- Holds a welding torch on the side of a robot's tool handle. Datum: the torch axis as z, at the middle of the seat; y up, x to the side.
- The torch's insulating housing is 32 mm across from z = −28 to 34, and 42 mm across behind that. A 4 mm hole, 2.5 deep, at x = 16, z = 0 fixes its angle.
- A removable clamp half closes on the other side of x = 0. Four M4 screws at y = ±22, z = ±16 draw it up.
- The handle is 38 mm wide and has 1.5 mm chamfers round its side faces, with its side face at x = 19 and its top at y = −34. It has two M6 threads at y = −42, z = ±16, and two 4 mm dowels at y = −41, z = ±23.5.
- Load: a 200 N knock at the nozzle, 288 mm ahead of the datum.
- The torch must return to the same place after removal. Heat and spatter.
- 150 a year.

A knock up or down loads the dowels most: 200 × 288 = 57,600 N mm about the foot. If friction is lost, two dowels 47 mm apart carry it, and the front one takes 57,600 / 47 + 100 = 1,330 N, or about 106 MPa in a 4 mm pin. That is safe, so the dowels both locate and back up the M6 screws.

The section is constant, so it is milled from a 6061 block, 56 mm long. Half of the 32 mm seat is in this piece. Its face stops 0.5 mm short of the middle, so that the clamp closes on the torch and not on the saddle. A foot 22 mm thick runs down the handle's side, and an 8.5 mm radius in the inner corner leads the load into it. The chamfer on the handle's edge makes room for that radius.

The M4 threads are blind and 11 mm long. A 4 mm pin in the seat enters the housing's hole and sets the torch's angle. The body ends 7 mm above the handle's top, so that only the machined side face and the dowels locate it.

CAD program (FreeCAD, mm):

```python
"""Torch saddle."""

import FreeCAD as App
import Part
from FreeCAD import Vector

HANDLE_W = 38
TORCH_SEAT_D = 32
CLAMP_L = 56
CLAMP_R = 24
CLAMP_EAR = 41
CLAMP_SLIT = 1
PITCH = {2: 0.4, 2.5: 0.45, 3: 0.5, 4: 0.7, 5: 0.8, 6: 1, 8: 1.25, 10: 1.5, 12: 1.75, 14: 2}
CLEAR = {2: 2.4, 2.5: 2.9, 3: 3.4, 4: 4.5, 5: 5.5, 6: 6.6, 8: 9, 10: 11, 12: 13, 14: 16}
SIDES = (-1, 1)
X = Vector(1, 0, 0)
OVER = 0.3


def plain(places, d, depth, kind="through"):
    """Holes along +X from their mouths that run through or are "blind", with a drill point."""
    cutters = []
    for at in places:
        length = depth + OVER * (2 if kind == "through" else 1)
        hole = Part.makeCylinder(d / 2, length, at - X * OVER, X)
        if kind == "blind":
            hole = hole.fuse(Part.makeCone(d / 2, 0, 0.3 * d, at + X * depth, X))
        cutters.append(hole)
    return cutters


def tapped(places, m, length):
    """Blind tapped holes along +X, with the thread cut at its full diameter."""
    pitch = PITCH[m]
    drilled = plain(places, round(m - pitch + 0.01, 1), length + 3 * pitch, "blind")
    threads = [Part.makeCylinder(m / 2, length + OVER, at - X * OVER, X) for at in places]
    return [hole.fuse(thread) for hole, thread in zip(drilled, threads)]


CLAMP_FOOT_SCREWS = [Vector(HANDLE_W / 2, -42, k * 16) for k in SIDES]
SADDLE_DOWELS = [Vector(HANDLE_W / 2, -41, k * 23.5) for k in SIDES]
TORCH_KEY = [Vector(TORCH_SEAT_D / 2, 0, 0)]
CLAMP_SCREWS = [Vector(CLAMP_SLIT / 2, a * 22, b * 16) for a in SIDES for b in SIDES]
SADDLE_HOLES = [
    *tapped(CLAMP_SCREWS, 4, 11),
    *plain(CLAMP_FOOT_SCREWS, CLEAR[6], CLAMP_EAR - HANDLE_W / 2),
    *plain(SADDLE_DOWELS, 4.02, 6, "blind"),
    *plain(TORCH_KEY, 3.98, 9, "blind"),
]

# Corners (u, v) of the section; a third number is the corner's radius
x, foot = CLAMP_SLIT / 2, HANDLE_W / 2
corners = [
    (x, -27),
    (foot, -27, 8.5),
    (foot, -58),
    (CLAMP_EAR, -58, 3),
    (CLAMP_EAR, 2, 3),
    (CLAMP_R, 8, 8),
    (CLAMP_R, 27 - 5),
    (CLAMP_R - 5, 27),
    (x, 27),
]
points = [Vector(p[0], p[1], -CLAMP_L / 2) for p in corners]
saddle = Part.Face(Part.makePolygon(points + points[:1])).extrude(Vector(0, 0, CLAMP_L))
for u, v, radius in (p for p in corners if len(p) > 2):
    edges = [e for e in saddle.Edges if e.CenterOfMass.distanceToPoint(Vector(u, v, 0)) < 0.01]
    saddle = saddle.makeFillet(radius, edges)

seat = Part.makeCylinder(TORCH_SEAT_D / 2, CLAMP_L + 2, Vector(0, 0, -CLAMP_L / 2 - 1))
saddle = saddle.cut(seat)
for hole in SADDLE_HOLES:
    saddle = saddle.cut(hole)

result = saddle.removeSplitter()
Part.show(result)
```
